Needed, 300,000 a year: the shaft that ties a micro servo's output gear to its position sensor and keeps both in one fixed relation. Heights are from the top of a 1.3 mm nylon deck, in whose 1.33 mm hole it turns. Below, the sensor's rotor starts at -1.8 mm and ends at -4.5 mm, with a 1.28 mm bore flattened toward the front, 0.39 mm from the axis. Above, a free gear with a 1.33 mm bore occupies 1.25 to 3.85 mm and must not rub on the deck. The output gear's socket, 1.29 mm wide and flattened on the same side, 0.395 mm from the axis, runs from 3.95 to 6.35 mm. A neighbouring wheel's rim passes 1.18 mm from the axis, between 0.2 and 1.0 mm. Pushing a horn on must load the deck and not the sensor. At stall the shaft bends by about 35 N mm where it enters the output gear.

The shaft is 1.3 mm thick and 10.55 mm long, with a collar that does two jobs. It stands on the deck and takes the push of a horn, and it carries the free gear above the deck. At 2.0 mm across it clears the neighbouring wheel by 0.18 mm, and at 1.2 mm high it leaves 0.05 mm under the gear.

Each end has a flat 2.4 mm long, 0.4 mm from the axis. Both face the front, so gear and rotor fit one way only. Points 0.3 mm long lead the ends into their sockets.

The flatted section is the weakest: 35 N mm / 0.15 mm³ is about 230 MPa. Annealed 304 could yield at that, but cold-worked wire holds.

Cold heading forms the collar from thin wire, where turning would cut the whole shank down from 2 mm bar. Grinding on both sides of the collar then gives the running fits.

The part in OpenSCAD (millimetres):

```openscad
// Sensor shaft. From the underside of its collar. The flats lie on the same side, so the output gear and the sensor's rotor go together one way only.

$fn = 96;

GEAR_2_Z = 1.25;
OUTPUT_Z = 3.95;
SNUG = 0.05;
SHAFT_D = 1.3;
KEY_L = 2.4;
KEY_FLAT = 0.4;
KEY_LEAD_IN = 0.3;
COLLAR_D = 2.0;
COLLAR_T = GEAR_2_Z - SNUG;
WIPER_DROP = 0.5;
DECK_T = 1.3;

lower = DECK_T + WIPER_DROP;
bottom = -lower - KEY_L;
top = OUTPUT_Z + KEY_L;
eps = 0.01;

// The round shaft with its collar, pointed at both ends.
module turned_shaft() {
    radius = SHAFT_D / 2;
    rotate_extrude()
        polygon([
            [0, bottom],
            [radius - KEY_LEAD_IN, bottom],
            [radius, bottom + KEY_LEAD_IN],
            [radius, 0],
            [COLLAR_D / 2, 0],
            [COLLAR_D / 2, COLLAR_T],
            [radius, COLLAR_T],
            [radius, top - KEY_LEAD_IN],
            [radius - KEY_LEAD_IN, top],
            [0, top]
        ]);
}

// What is cut away in front of the flat of an end.
module key_cut() {
    translate([-SHAFT_D, -KEY_FLAT - SHAFT_D, 0])
        cube([2 * SHAFT_D, SHAFT_D, KEY_L + eps]);
}

difference() {
    turned_shaft();
    translate([0, 0, OUTPUT_Z])
        key_cut();
    translate([0, 0, -lower])
        mirror([0, 0, 1])
            key_cut();
}
```
